Sheets of this shape, stacked 56 mm long, form the stator core of a small servo motor whose eight-pole rotor, 24.4 mm across, turns inside it at up to 4000 rpm, so that the field alternates at 267 Hz. About the common axis, the core goes into an aluminium housing with a 50 mm bore and must still grip at 110 °C; a 2 mm pin reaches 1 mm into that bore at 270° to set the angle; plastic end pieces locate by 1.4 mm pegs at radius 22.9 mm, at 0° and 180°. Twelve coils, each of 24 turns of 0.63 mm wire, are wound in place by a 1.5 mm needle entering from the bore past two 0.25 mm paper flaps, and 112,000 sheets are needed a year.

At 267 Hz, thick or plain steel would heat the core, so the sheet is 0.5 mm electrical steel, M400-50A, bought with a varnish that insulates and bonds. With 112,000 a year a progressive die is the natural process. It cuts bore and outside at different stations, so pilots must locate the strip at each stroke to keep them concentric.

The outside is 50.08 mm, so the stack can be shrunk into the housing and keeps about 0.03 mm of fit at 110 °C. The bore is 25.4 mm and leaves 0.5 mm round the rotor.

Twelve teeth, 3.4 mm wide, carry one coil each. The slot mouths are 2.2 mm: less the two flaps, 1.7 mm remains for the needle. The teeth are wider at their tips, which keeps the coils in. The yoke is 2.8 mm at its thinnest, behind the middle of a slot. The pin's notch, 2.1 x 1.2 mm, and the two 1.6 mm peg holes lie behind teeth, away from that place.

The model, in CadQuery:

```python
"""Lamination."""

from math import cos, radians, sin, tan
import cadquery as cq

stator_bore_d = 50
stator_pin = (2, 4)  # ISO 2338, underneath; it clocks the stack
stator_pin_reach = 1  # into the bore
teeth = 12
sheet_t = 0.5
shrink_fit = 0.08  # 0.03 of it is left at 110 C
stack_d = stator_bore_d + shrink_fit
stack_notch = (stator_pin[0] + 0.1, stator_pin_reach + 0.2)  # width and depth, for the stator pin
stack_bore_d = 25.4
tooth_w = 3.4
tooth_tip = 13.8
tooth_root = 21.5
slot_mouth = 2.2  # passes the 1.5 winding needle between the liner's two flaps
slot_r = 0.3
peg_hole_d = 1.6
peg_r = 22.9


def polar(r, angle):
    return r * cos(radians(angle)), r * sin(radians(angle))


def rotated(points, angle):
    c, s = polar(1, angle)
    return [(x * c - y * s, x * s + y * c) for x, y in points]


peg_holes = [(peg_r, 0), (-peg_r, 0)]


def beside_slot(x, gap):
    """So far out along a tooth, at the edge of a gap of that width in the middle of the next slot."""
    half_pitch = radians(180 / teeth)
    return x, x * tan(half_pitch) - gap / 2 / cos(half_pitch)


def other_side(points):
    """Mirrored in the middle of the slot."""
    return rotated([(x, -y) for x, y in points[::-1]], 360 / teeth)


def slot_outline():
    """The slot between the tooth along x and the next one, open to the bore."""
    flank = tooth_w / 2
    side = [
        beside_slot(stack_bore_d / 2 - 1, slot_mouth),
        beside_slot(tooth_tip, slot_mouth),
        (tooth_tip, flank),
        (tooth_root, flank),
    ]
    return side + [beside_slot(tooth_root, 0)] + other_side(side)


slot_rounded = (2, 3, 5, 6)


def slot_cutter():
    points = slot_outline()
    body = cq.Workplane("XY").polyline(points).close().extrude(sheet_t)
    corners = [
        body.edges("|Z").edges(cq.selectors.NearestToPointSelector((*points[k], sheet_t / 2))).val()
        for k in slot_rounded
    ]
    return body.newObject(corners).fillet(slot_r)


notch_floor = stator_bore_d / 2 - stack_notch[1]

slot = slot_cutter()
notch = (
    cq.Workplane("XY")
    .center(0, -notch_floor - stack_notch[1])
    .rect(stack_notch[0], 2 * stack_notch[1])
    .extrude(sheet_t)
    .edges("|Z")
    .fillet(slot_r)
)

lamination = (
    cq.Workplane("XY")
    .circle(stack_d / 2)
    .circle(stack_bore_d / 2)
    .pushPoints(peg_holes)
    .circle(peg_hole_d / 2)
    .extrude(sheet_t)
    .cut(notch)
)
for i in range(teeth):
    lamination = lamination.cut(slot.rotate((0, 0, 0), (0, 0, 1), i * 360 / teeth))

result = lamination
```
